This box holds the battery and the main controls of a scanner that drives round a pipe, so it works upside down too. Positions count from its middle, on the housing's flat top; +y is rearward.

- Pack: 77 x 76 x 109 mm, 0.88 kg, lifted out upward, plugged in at its rear.
- Housing: M4 threads at (±24, -45) and (±24, 18).
- Lid: M3 screws at (±36, ±55.5), foam seal.
- Fittings: stop button and main switch, both with a 16 mm flatted thread and up to 34 mm deep from the panel's face, and an M12 cable gland, all on the -x side, away from a hand lever. A 16 mm charging socket faces rearward.
- Room: 90 mm wide, y from -67 to 63, 150 mm high.
- IP66. 20 a year.

Posts, ribs, a flatted hole and a deep pocket in one piece would need a costly mould. At 20 a year I print it in PA12 powder, which needs neither tooling nor draft.

The box is 84 x 122 x 120 mm with 3 mm walls. The pack sits forward with 0.5 mm of play each way, between the front lid posts and two ribs behind it. That leaves 28 mm at the rear for switches and wires. The front posts run down to the floor and locate the pack. The rear ones are only 13 mm deep, so a wrench reaches the panel nuts below them.

The floor is 8 mm thick, so the M4 heads sink 5 mm and the pack stands flat above them. Flats in the two switch holes stop the switches turning. The gland gets a raised ring, 20 mm across, as its sealing face. The lid posts have 4 mm holes for M3 inserts, because threads in nylon wear with each pack change.

The model, in FreeCAD:

```python
"""Battery box."""

import math
import FreeCAD as App
import Part
from FreeCAD import Vector

BOX_W = 84
BOX_L = 122
BOX_H = 120
BOX_R = 8
BOX_WALL = 3
BOX_FLOOR = 8
BOX_SCREWS, BOX_COUNTERBORE = [(x, y) for x in (-24, 24) for y in (-45, 18)], 5
BOX_LID_SCREWS = [(x, y) for x in (-36, 36) for y in (-55.5, 55.5)]
PACK_L = 76
PACK_H = 109
PACK_Y = -12
CONTROLS_Y, STOP_Z, SWITCH_Z, GLAND_Z = 42.5, 88, 54, 22  # on the -x side
PANEL_HOLE = 16.4
PANEL_FLAT = 7.2
BOX_POST_H, CHARGE_SPOT = 13, (14, 54)  # the rear posts end above the switches' nuts; the pack is charged through the rear wall
X = Vector(1, 0, 0)
Y = Vector(0, 1, 0)
Z = Vector(0, 0, 1)


def centred_box(w, l, h, at):
    """A box with the middle of its underside at a point."""
    return Part.makeBox(w, l, h, at - Vector(w / 2, l / 2, 0))


def rounded_box(w, l, h, r, at):
    """A centred box with rounded upright edges."""
    body = centred_box(w, l, h, at)
    return body.makeFillet(r, [e for e in body.Edges if e.BoundBox.ZLength > h / 2])


def plain_hole(d, depth, at, way=Z):
    """The tool for a hole that starts at a point of a face looking that way."""
    return Part.makeCylinder(d / 2, depth, at, way * -1)


def panel_hole(z):
    """The tool for a round hole with a flat at its lower side."""
    r, flat = PANEL_HOLE / 2, PANEL_FLAT + 0.2
    half = math.sqrt(r**2 - flat**2)
    centre = Vector(-BOX_W / 2, CONTROLS_Y, z)
    start = centre + Vector(0, -half, -flat)
    end = centre + Vector(0, half, -flat)
    arc = Part.Arc(start, centre + Vector(0, 0, r), end).toShape()
    chord = Part.LineSegment(end, start).toShape()
    return Part.Face(Part.Wire([arc, chord])).extrude(X * BOX_WALL)


GLAND_BOSS_D = 20
GLAND_BOSS_H = 1
GLAND_HOLE = 12.4


def box_mouth():
    mouth = centred_box(BOX_W - 2 * BOX_WALL, BOX_L - 2 * BOX_WALL, BOX_H, Vector(0, 0, BOX_FLOOR))
    posts = [
        rounded_box(17, 15, BOX_H, 4, Vector(1.1 * x, y + math.copysign(2.5, y), BOX_FLOOR))
        for x, y in BOX_LID_SCREWS
    ]  # posts for the lid's screws
    return mouth.cut(posts)


box = rounded_box(BOX_W, BOX_L, BOX_H, BOX_R, Vector(0, 0, 0))
box = box.fuse(Part.makeCylinder(GLAND_BOSS_D / 2, GLAND_BOSS_H, Vector(-BOX_W / 2, CONTROLS_Y, GLAND_Z), X * -1))
box = box.cut(box_mouth())

# room for a socket wrench under the rear posts; the wall keeps its thickness round the corners
room = Part.makeBox(
    BOX_W - 2 * BOX_WALL,
    BOX_L / 2 - BOX_WALL,
    BOX_H - BOX_FLOOR - BOX_POST_H,
    Vector(-BOX_W / 2 + BOX_WALL, 0, BOX_FLOOR),
)
room = room.makeFillet(
    BOX_R - BOX_WALL,
    [e for e in room.Edges if e.BoundBox.ZLength > 1 and e.CenterOfMass.y > 1],
)
box = box.cut(room).removeSplitter()

ribs = [
    centred_box(6, 3, PACK_H, Vector(side * (BOX_W / 2 - BOX_WALL - 2), PACK_Y + PACK_L / 2 + 2, BOX_FLOOR))
    for side in (-1, 1)
]  # ribs behind the pack
box = box.fuse(ribs).removeSplitter()

for x, y in BOX_SCREWS:
    box = box.cut(plain_hole(4.5, BOX_FLOOR, Vector(x, y, BOX_FLOOR)))
    box = box.cut(plain_hole(10, BOX_COUNTERBORE, Vector(x, y, BOX_FLOOR)))
for x, y in BOX_LID_SCREWS:
    box = box.cut(plain_hole(4, 8, Vector(x, y, BOX_H)))  # for an M3 insert
for z in (STOP_Z, SWITCH_Z):
    box = box.cut(panel_hole(z))
box = box.cut(plain_hole(PANEL_HOLE, BOX_WALL, Vector(CHARGE_SPOT[0], BOX_L / 2, CHARGE_SPOT[1]), Y))
box = box.cut(
    plain_hole(GLAND_HOLE, GLAND_BOSS_H + BOX_WALL, Vector(-BOX_W / 2 - GLAND_BOSS_H, CONTROLS_Y, GLAND_Z), X * -1)
)

result = box.removeSplitter()
Part.show(result)
```
